Staff want to carry 1 kg of accessories on the back of a mobile projector. Datum: the rear panel's face, at the middle of the holder's foot; x is positive to the left as you face the panel, z is up.

The panel has four 4.5 holes, reached from inside: (156, 25), (156, 251), (-156, 25) and (-156, 93). It is flat over 350 mm. A USB socket at (135, 213) charges what is inside; its plug and lead need 50 in front of the panel. Below the holder, an unsealed mains rocker at (-158, -29) sits in a 33 x 27 opening, with 1 to spare all round.

On the left, a pouch 240 tall must not fall out. On the right, a hand must reach the floor for small things. The van shakes it at 5 g, people catch on it, and spilt drinks must run out.

The panel already gives a back, so this is a tray with a front, a floor and two sides, folded from one blank of 5052. It is 336 wide and stands out 62, which leaves 60 inside for the plug and its lead.

The front is 276 high on the left, above the 240 pouch, and 118 on the right for the hand. The step at x = -31 has corners of radius 32, so nothing catches on it.

The front's upper edge is free, so the sheet is 2 mm: 1.5 would have only 0.42 of the stiffness. Both sides end in returns that lie flat on the panel. They hold self-clinching M4 nuts at the four holes, so the screws go in from inside and none shows. At 5 g the four share about 80 N, with the pocket's own 0.6 kg.

The floor stops 0.5 short of the panel and 2.5 short of the inner faces of both sides. Those gaps ease the folding and let spills out. But left open, the right-hand gap and the rear one beside it would drain onto the mains rocker, whose opening begins 15.5 below the floor. So once the pocket is screwed on, a bead of neutral silicone closes the right-hand gap from front to back, and the rear one from there to x = -120, which is 21.5 past the rocker's opening; the rest still drains.

The model draws the cut edges square. Left so, they would scratch the hands that go over them, so they are brushed to a radius of 0.3 before the blank is folded. It is powder coated.

The model, in FreeCAD:

```python
"""Pocket."""

import math
import FreeCAD as App
import Part
from FreeCAD import Vector

X, Y, Z = Vector(1, 0, 0), Vector(0, 1, 0), Vector(0, 0, 1)
CLINCH = {3: (4.2, 6.3, 1.5), 4: (5.4, 7.9, 2), 5: (6.4, 8.7, 2)}  # hole, body, height
SHEET, BEND_R = 1.5, 1.5
POCKET_W = 336
POCKET_D = 62
POCKET_HIGH = 276
POCKET_LOW = 118
POCKET_STEP_X = -31
POCKET_R = 32
POCKET_T, POCKET_RETURN, POCKET_SCREW_X = 2, 20, 156
POCKET_SCREWS = [(POCKET_SCREW_X, 25), (POCKET_SCREW_X, POCKET_HIGH - 25), (-POCKET_SCREW_X, 25), (-POCKET_SCREW_X, POCKET_LOW - 25)]


def line(a, b):
    return Part.LineSegment(a, b).toShape()


def arc(a, b, c):
    return Part.Arc(a, b, c).toShape()


def fold(root, out, up, width, leg, t=SHEET, r=BEND_R, angle=90):
    """A bend and its leg. root: the middle of the line where the outer face stops being flat; the sheet runs on toward out and turns toward up."""
    side = out.cross(up)
    start = root - side * (width / 2)

    def turn(radius, a):
        a = math.radians(a)
        return start + out * (radius * math.sin(a)) + up * (r + t - radius * math.cos(a))

    run = (out * math.cos(math.radians(angle)) + up * math.sin(math.radians(angle))) * leg
    inner, outer = turn(r, angle), turn(r + t, angle)
    profile = Part.Wire([
        arc(turn(r, 0), turn(r, angle / 2), inner),
        line(inner, inner + run),
        line(inner + run, outer + run),
        line(outer + run, outer),
        arc(outer, turn(r + t, angle / 2), turn(r + t, 0)),
        line(turn(r + t, 0), turn(r, 0)),
    ])
    return Part.Face(profile).extrude(side * width)


def back(x, z):
    return Vector(x, POCKET_D, z)


# The blank's cut edges are brushed to a radius of 0.3 before it is folded; they are drawn square
t, out = POCKET_T, 2 * POCKET_T
flat = POCKET_W / 2 - out
step, R = POCKET_STEP_X, POCKET_R
d = R * math.sqrt(0.5)
face = Part.Face(Part.Wire([
    line(back(-flat, out), back(flat, out)),
    line(back(flat, out), back(flat, POCKET_HIGH)),
    line(back(flat, POCKET_HIGH), back(step + R, POCKET_HIGH)),
    arc(back(step + R, POCKET_HIGH), back(step + R - d, POCKET_HIGH - R + d), back(step, POCKET_HIGH - R)),
    line(back(step, POCKET_HIGH - R), back(step, POCKET_LOW + R)),
    arc(back(step, POCKET_LOW + R), back(step - R + d, POCKET_LOW + R - d), back(step - R, POCKET_LOW)),
    line(back(step - R, POCKET_LOW), back(-flat, POCKET_LOW)),
    line(back(-flat, POCKET_LOW), back(-flat, out)),
]))
pocket = face.extrude(Y * -t)

folds = [fold(Vector(0, POCKET_D, out), Z * -1, Y * -1, 2 * flat - 1, POCKET_D - out - 0.5, t, t)]  # silicone closes the floor's gaps above the mains rocker
for s, high in ((1, POCKET_HIGH), (-1, POCKET_LOW)):
    foot = out + 0.5
    folds.append(fold(Vector(s * flat, POCKET_D, (foot + high) / 2), X * s, Y * -1, high - foot, POCKET_D - 2 * out, t, t))
    folds.append(fold(Vector(s * POCKET_W / 2, out, (foot + high) / 2), Y * -1, X * -s, high - foot, POCKET_RETURN - out, t, t))
pocket = pocket.multiFuse(folds).removeSplitter()

for x, z in POCKET_SCREWS:
    pocket = pocket.cut(Part.makeCylinder(CLINCH[4][0] / 2, t, Vector(x, 0, z), Y))

result = pocket
Part.show(result)
```
